The base holds a belt tensioner's pivot shaft and stops its arm; heights run from the engine face, radii from the pivot and angles anticlockwise from the front. An M10 bolt clamps it with 20 kN through the shaft's 30 mm collar at height 13 mm, above an 18.02 mm press spigot, while an 8.2 mm engine hole at radius 31 mm, 258°, resists up to 80 N m. A left-handed spring (7 mm wire, 53 mm mean diameter, 9 mm pitch) starts at 210°, height 13.8 mm, its 25 mm leg pointing to 300° and pushing outward with 1.8 kN; arm lugs reaching down to 44 mm stop at 67° (540 N) and 239° (1.1 kN), a 4 mm pin at radius 41 mm, 229°, holds 780 N below the arm at 49.5 mm, and a damping sleeve slides along 210° on 5.1 mm slots 21 mm apart, in salt and 120 °C, 100,000 times a year.

Two tall stops, a helical spring seat and a locating peg in one piece, 100,000 times a year, call for die casting, in aluminium A380. All of it draws along the pivot, with 1 to 2° of draft on most walls. Only the engine face, the shaft's seat and 18 mm bore, and the 4.3 mm pin hole need finishing.

A ramp follows the first coil for 285°, and a slot backs the leg. One tower carries a 5 mm high finger for the 67° stop. The other joins the leg's seat, the 239° flank and the pin hole, so the three largest loads from the spring and arm share one root. It is cored from behind to 3 mm below the 12 mm deep pin hole, which avoids a thick lump of metal.

The floor is 3 mm over a 5 mm sole, hollowed by pockets. The tapered peg is 8 mm across, 6 mm long and hollow. If it took all 80 N m, it would carry 80 / 0.031 = 2,580 N, or 61 MPa in shear. Two 5 mm keys guide the sleeve.

The part in FreeCAD (millimetres):

```python
"""Base. z = 0 is the back of the rim, 5.5 mm in front of the engine face, so the brief's heights are z + 5.5."""

import math
import FreeCAD as App
import Part
from FreeCAD import Vector

DRAFT, STEEP_DRAFT, CORE_DRAFT, PAD_DRAFT = 1.5, 1, 2, 15
EDGE_R = 0.8
WIRE_D = 7
COIL_R = 26.5
COIL_PITCH = 9
COIL_Z = 8.3  # middle of the wire where the first coil starts
LEG_ANGLE, LEG_L = 210, 25  # both legs leave the coils here
LEG_SEAT = COIL_R + WIRE_D / 2
BASE_R, FLOOR_T, RAMP_R, RIM_H = 31.5, 3, 25.5, 14
RAMP_FROM, RAMP_SPAN = 225, 285
ROOM_R = 31.8  # inside the towers, at the floor
TOWER_H, TOWER_R, TOWER_CREST_R = 44, 38.3, 40.3
TOWER_ANGLES = 140, 120, 102, 81  # left flank, end of the arc, crease, right flank
TOWER_SLOPE, TOWER_SLOPE_TURN = [(-18, 12), (6, 38)], 20  # across, z
TOWER_TIP = [(-8, 38), (-4.5, TOWER_H)]
BEAD_T, BEAD_H, BEAD_TOP = 0.4, 2.5, 36  # along the tower's sloping edge, where the dies part
FINGER_ANGLE, FINGER_R, FINGER_H = 67, 37.3, 5
LOCK_H, LOCK_FLANK = 43, 239
BUTTRESS_H, BUTTRESS_L, BUTTRESS_TOE = 36, 33, 13
LOCK_CORE_R, LOCK_CORE_ANGLE, LOCK_CORE_L, LOCK_CORE_W, LOCK_CORE_H = 41.3, 231.5, 12, 8, 28
LOCK_PLAN = [(24, -8), (31, -4.5), (34, 0.6), (39.5, 3.4), (44.5, 8.5), (46, 14), (44, 23), (36, 30), (3, 35.8), (-12, 32), (-16, 24)]  # outward at the leg, along the leg
LOCK_HEEL = [(-10, 4.5), (-1, 4.5), (5, 10.5), (6, LOCK_H)]  # along the leg, z
FOOT_AT, FOOT_ANGLE, FOOT_R, FOOT_H = 34, 216, 7.5, 7
BOSS_D, BOSS_H = 30, 7.5
SOLE_H, SOLE_SLOPE = 5, 40
POCKET, ROOT_POCKET = (19.5, 11, 8), (28.5, 9, 5)  # in the sole and under the towers: radius, length, width
ROOT_POCKETS = [(99, 7.5), (123, 7.5), (235, 2.5), (281, 2.5)]  # angle, depth
POCKET_DEPTHS = [2, 2, 2, 4, 5, 5, 5, 3]  # evenly spaced, anticlockwise from the spring's leg
PAD_D, PAD_H = 50, SOLE_H + 0.5  # engine face
PEG_D, PEG_L, PEG_R, PEG_ANGLE, PEG_CORE_D, PEG_CORE_L = 8, 6, 31, 258, 3.5, 10
SPIGOT_D = 18
SLEEVE_FLANGE_T = 2.5
KEY_SPAN, KEY_W, KEY_FROM, KEY_TO = 21, 5, 18.6, 22.5  # two keys along the coils' push: the sleeve slides on them and cannot turn
PIN_HOLE = 4.3
PIN_Z = 31
PIN_R = 41
PIN_ANGLE = 229


def polar(r, angle, z=0):
    a = math.radians(angle)
    return Vector(r * math.cos(a), r * math.sin(a), z)


def lean(height, angle):
    return height * math.tan(math.radians(angle))


def about_z(shape, angle):
    return shape.rotated(Vector(0, 0, 0), Vector(0, 0, 1), angle)


def polygon(points):
    return Part.makePolygon([*points, points[0]])


def rounded(points, radii):
    """The edges of a closed polygon with a radius, or 0, at each corner; the last edge leads back to the first corner."""
    corners = []
    for i, (point, radius) in enumerate(zip(points, radii)):
        if not radius:
            corners.append([point])
            continue
        back = (points[i - 1] - point).normalize()
        ahead = (points[(i + 1) % len(points)] - point).normalize()
        half = back.getAngle(ahead) / 2
        reach = radius / math.tan(half)
        middle = (back + ahead).normalize() * (radius / math.sin(half) - radius)
        corners.append([point + back * reach, point + middle, point + ahead * reach])
    edges = []
    for i, corner in enumerate(corners):
        if len(corner) == 3:
            edges.append(Part.Arc(*corner).toShape())
        edges.append(Part.LineSegment(corner[-1], corners[(i + 1) % len(corners)][0]).toShape())
    return edges


def slot(at, length, width, angle):
    """A flat slot outline, its length measured over the round ends."""
    end, side, tip = polar((length - width) / 2, angle), polar(width / 2, angle + 90), polar(length / 2, angle)
    a, b, c, d = at - end - side, at + end - side, at + end + side, at - end + side
    return Part.Wire([
        Part.LineSegment(a, b).toShape(),
        Part.Arc(b, at + tip, c).toShape(),
        Part.LineSegment(c, d).toShape(),
        Part.Arc(d, at - tip, a).toShape(),
    ])


def upright(points, angle, start, end):
    """A section through the z axis, x outward at the angle and y up, extruded square to itself from start to end."""
    face = Part.Face(polygon([polar(x, angle, y) for x, y in points]))
    return face.translated(polar(start, angle - 90)).extrude(polar(end - start, angle - 90))


def cone(r, height, draft, at=(0, 0, 0)):
    """Narrows from radius r, upwards or, with a negative height, downwards."""
    h = abs(height)
    return Part.makeCone(r, r - lean(h, draft), h, Vector(at), Vector(0, 0, height / h))


def drafted(plan, depth, draft):
    """The solid that narrows downwards from a flat outline or, with a negative depth, widens upwards; corners stay sharp."""
    end = plan.makeOffset2D(-lean(depth, draft), 2).Wires[0].translated(Vector(0, 0, -depth))
    return Part.makeLoft([plan, end], True)


def tapered(plan, height, draft):
    """The solid that narrows upwards from a flat outline."""
    return drafted(plan, -height, -draft)


def turned(points):
    """The solid of a half section about the z axis: (r, z), or (r, z, radius) at a rounded corner."""
    section = rounded([Vector(p[0], 0, p[1]) for p in points], [p[2] if len(p) == 3 else 0 for p in points])
    return Part.Face(Part.Wire(section)).revolve(Vector(0, 0, 0), Vector(0, 0, 1), 360)


def along_coil(section, start, span):
    """A section (r, height over the wire's middle) swept along the spring, from start degrees after its first coil begins."""
    path = Part.makeHelix(COIL_PITCH, COIL_PITCH * span / 360, COIL_R, 0, True)
    sweep = path.makePipeShell([polygon([Vector(r, 0, z) for r, z in section])], True, True)
    return about_z(sweep, LEG_ANGLE - start).translated(Vector(0, 0, COIL_Z + COIL_PITCH * start / 360))


def tower_side():
    """All that lies under the stop tower's sloping edge and its tip."""
    parts = []
    for turn, foot in ((TOWER_SLOPE_TURN, TOWER_SLOPE), (0, TOWER_TIP)):
        (u0, z0), (u1, z1) = foot
        section = [(u0 - z0 * (u1 - u0) / (z1 - z0), 0), (25, 0), (25, z1), (u1, z1)]
        parts.append(upright(section, turn, 0, -60))
    return parts[0].fuse(parts[1]).removeSplitter()


def stop_tower():
    left, bend, crease, right = TOWER_ANGLES
    r = 1.6
    # the arc runs into the left flank through a rounding, centred this many degrees inside the flank
    inset = math.degrees(math.asin(r / (TOWER_R - r)))
    arc_end = polar(TOWER_R, left - inset, TOWER_H)
    flank_end = polar(math.sqrt((TOWER_R - r) ** 2 - r ** 2), left, TOWER_H)
    arc = Part.Arc(polar(TOWER_R, bend, TOWER_H), polar(TOWER_R, (bend + left - inset) / 2, TOWER_H), arc_end)
    rounding = Part.Arc(
        arc_end, polar(TOWER_R - r, left - inset, TOWER_H) + polar(r, left + 45 - inset / 2), flank_end
    )
    flanks = rounded([
        flank_end, polar(COIL_R, left, TOWER_H), polar(COIL_R, right, TOWER_H),
        polar(TOWER_CREST_R, right, TOWER_H), polar(TOWER_CREST_R, crease, TOWER_H), polar(TOWER_R, bend, TOWER_H),
    ], [0, 0, 0, r, r, 0])[:-1]
    plan = Part.Wire([arc.toShape(), rounding.toShape(), *flanks])
    side = tower_side()
    tower = drafted(plan, TOWER_H, STEEP_DRAFT).common(side)
    crest = polar(TOWER_CREST_R, 90, TOWER_H)
    tower = tower.makeFillet(EDGE_R, [min(tower.Edges, key=lambda edge: (edge.CenterOfMass - crest).Length)])

    bead_plan = plan.makeOffset2D(BEAD_T - lean(TOWER_H - BEAD_TOP, STEEP_DRAFT)).Wires[0]
    skin = drafted(bead_plan.translated(Vector(0, 0, BEAD_TOP - TOWER_H)), BEAD_TOP, STEEP_DRAFT)
    tower = tower.fuse(skin.common(side.cut(side.translated(Vector(0, 0, -BEAD_H)))))

    finger = Part.Wire(rounded([
        polar(COIL_R, FINGER_ANGLE, TOWER_H), polar(FINGER_R, FINGER_ANGLE, TOWER_H),
        polar(FINGER_R + 0.5, right + 2, TOWER_H), polar(COIL_R, right + 4, TOWER_H),
    ], [0, 1.5, 0, 0]))
    return tower.fuse(drafted(finger, FINGER_H, STEEP_DRAFT))


def lock_tower():
    """Takes the locking pin in its tip, the back stop on its flank and the push of the spring's leg at its foot."""
    plan = Part.Wire(rounded([Vector(u, v, 0) for u, v in LOCK_PLAN], [2] * len(LOCK_PLAN)))
    tower = about_z(tapered(plan, LOCK_H, STEEP_DRAFT), LEG_ANGLE)
    # the heel, sloping down to the rim
    heel = upright([*LOCK_HEEL, (LOCK_HEEL[0][0], LOCK_H)], LEG_ANGLE + 90, 0, 60)
    # the back stop, and the buttress that runs from it round the leg's tip to the rim
    flank = upright(
        [(0, LOCK_H), (lean(LOCK_H - BUTTRESS_H, STEEP_DRAFT), BUTTRESS_H), (BUTTRESS_L, BUTTRESS_TOE), (40, BUTTRESS_TOE), (40, LOCK_H)],
        LOCK_FLANK + 90, -60, 60,
    )
    return tower.cut(heel).cut(flank)


def lock_core(z, wall=0):
    at = polar(LOCK_CORE_R, LOCK_CORE_ANGLE, z)
    return slot(at, LOCK_CORE_L + 2 * wall, LOCK_CORE_W + 2 * wall, LEG_ANGLE + 90)


def back_pocket(r, length, width, angle, depth):
    pocket = tapered(slot(polar(r, angle, -PAD_H), length, width, angle + 90), depth, 2 * CORE_DRAFT)
    end = max(pocket.Faces, key=lambda face: face.CenterOfMass.z)
    return pocket.makeFillet(1, end.Edges)


def sole():
    """Deepens the floor, which carries the towers' loads to the shaft."""
    left, bend, crease, right = TOWER_ANGLES
    stop_root = polygon([*[polar(TOWER_R - 1, angle) for angle in (right + 3, crease, bend, left - 3)], Vector(0, 0, 0)])
    lock_root = polygon([Vector(0.98 * u, 0.98 * v, 0) for u, v in LOCK_PLAN])
    peg = cone(PEG_D / 2, SOLE_H - PAD_H - PEG_L, CORE_DRAFT, polar(PEG_R, PEG_ANGLE, -SOLE_H))
    tip = min(peg.Faces, key=lambda face: face.CenterOfMass.z)
    peg = peg.makeChamfer(0.8, tip.Edges)
    return (
        cone(BASE_R - 0.3, -SOLE_H, SOLE_SLOPE)
        .fuse(drafted(stop_root, SOLE_H, SOLE_SLOPE))
        .fuse(about_z(drafted(lock_root, SOLE_H, SOLE_SLOPE), LEG_ANGLE))
        .fuse(drafted(lock_core(0, 1.5), SOLE_H, CORE_DRAFT))
        .fuse(cone(PAD_D / 2, SOLE_H - PAD_H, PAD_DRAFT, (0, 0, -SOLE_H)))
        .fuse(peg)
        .cut(cone(PEG_CORE_D / 2, PEG_CORE_L, CORE_DRAFT, polar(PEG_R, PEG_ANGLE, -PAD_H - PEG_L)))
    )


def spring_room():
    """What the base leaves free for the spring: a floor round the shaft's boss, a helical ramp under the first coil, and a slot for the leg."""
    inner, outer, top = RAMP_R - 2, RAMP_R + 10, -WIRE_D / 2
    foot = top - RIM_H
    seat = LEG_SEAT - lean(COIL_Z - FLOOR_T, DRAFT)
    # draft on its high end
    ramp_end = drafted(polygon([Vector(20, -5, 0), Vector(40, -5, 0), Vector(40, 1, 0), Vector(20, 1, 0)]), -16, 5)
    ramp = (
        along_coil([(inner, foot), (outer, foot), (outer, top), (inner, top)], LEG_ANGLE - RAMP_FROM, RAMP_SPAN)
        .cut(turned([(0, FLOOR_T), (RAMP_R - 0.3, FLOOR_T, EDGE_R), (RAMP_R + 0.2, RIM_H), (0, RIM_H)]))
        .cut(about_z(ramp_end, RAMP_FROM - RAMP_SPAN))
    )
    leg_plan = polygon([
        Vector(RAMP_R, 0, FLOOR_T), Vector(seat, 0, FLOOR_T),
        Vector(seat, LEG_L + 1, FLOOR_T), Vector(0, LEG_L + 1, FLOOR_T),
    ])
    leg_slot = about_z(drafted(leg_plan, -TOWER_H, DRAFT), LEG_ANGLE)
    return (
        turned([(0, BOSS_H), (BOSS_D / 2 - lean(BOSS_H - FLOOR_T, CORE_DRAFT), BOSS_H), (BOSS_D / 2, FLOOR_T, EDGE_R),
                (ROOM_R, FLOOR_T, EDGE_R), (ROOM_R + lean(TOWER_H, DRAFT), FLOOR_T + TOWER_H), (0, FLOOR_T + TOWER_H)])
        .fuse(leg_slot)
        .cut(ramp)
        .cut(cone(FOOT_R, FOOT_H, 45, polar(FOOT_AT, FOOT_ANGLE, FLOOR_T)))  # blends the lock tower's corner into the ramp
    )


def sleeve_keys():
    """Two keys for the damping sleeve, hollowed round the shaft at their inner ends."""
    r = 0.5
    near, far = (KEY_SPAN - KEY_W) / 2, (KEY_SPAN + KEY_W) / 2
    # centres of the roundings at the inner end
    a0 = math.degrees(math.asin((near + r) / (KEY_FROM + r)))
    a1 = math.degrees(math.asin((far - r) / (KEY_FROM + r)))
    c0, c1 = polar(KEY_FROM + r, a0), polar(KEY_FROM + r, a1)
    start, end = Vector(c0.x, near, 0), Vector(c1.x, far, 0)
    sides = rounded([start, Vector(KEY_TO, near, 0), Vector(KEY_TO, far, 0), end], [0, r, r, 0])[:-1]
    plan = Part.Wire([
        *sides,
        Part.Arc(end, c1 + polar(r, 135 + a1 / 2), polar(KEY_FROM, a1)).toShape(),
        Part.Arc(polar(KEY_FROM, a1), polar(KEY_FROM, (a0 + a1) / 2), polar(KEY_FROM, a0)).toShape(),
        Part.Arc(polar(KEY_FROM, a0), c0 + polar(r, 225 + a0 / 2), start).toShape(),
    ])
    key = tapered(plan, SLEEVE_FLANGE_T - 0.3, CORE_DRAFT)
    keys = Part.makeCompound([key, key.mirror(Vector(0, 0, 0), Vector(0, 1, 0))])
    return about_z(keys, LEG_ANGLE).translated(Vector(0, 0, FLOOR_T))


base = (
    cone(BASE_R, RIM_H, DRAFT)
    .fuse(stop_tower())
    .fuse(lock_tower())
    .cut(spring_room())
    .fuse(sleeve_keys())
    .fuse(sole())
)
for k, depth in enumerate(POCKET_DEPTHS):
    base = base.cut(back_pocket(*POCKET, LEG_ANGLE + k * 360 / len(POCKET_DEPTHS), depth))
for angle, depth in ROOT_POCKETS:
    base = base.cut(back_pocket(*ROOT_POCKET, angle, depth))
base = (
    base.cut(tapered(lock_core(-SOLE_H), SOLE_H + LOCK_CORE_H, CORE_DRAFT))
    .cut(Part.makeCylinder(SPIGOT_D / 2, BOSS_H + PAD_H, Vector(0, 0, -PAD_H)))
    .cut(Part.makeCylinder(PIN_HOLE / 2, LOCK_H, polar(PIN_R, PIN_ANGLE, PIN_Z)))
)

result = base.removeSplitter()
Part.show(result)
```
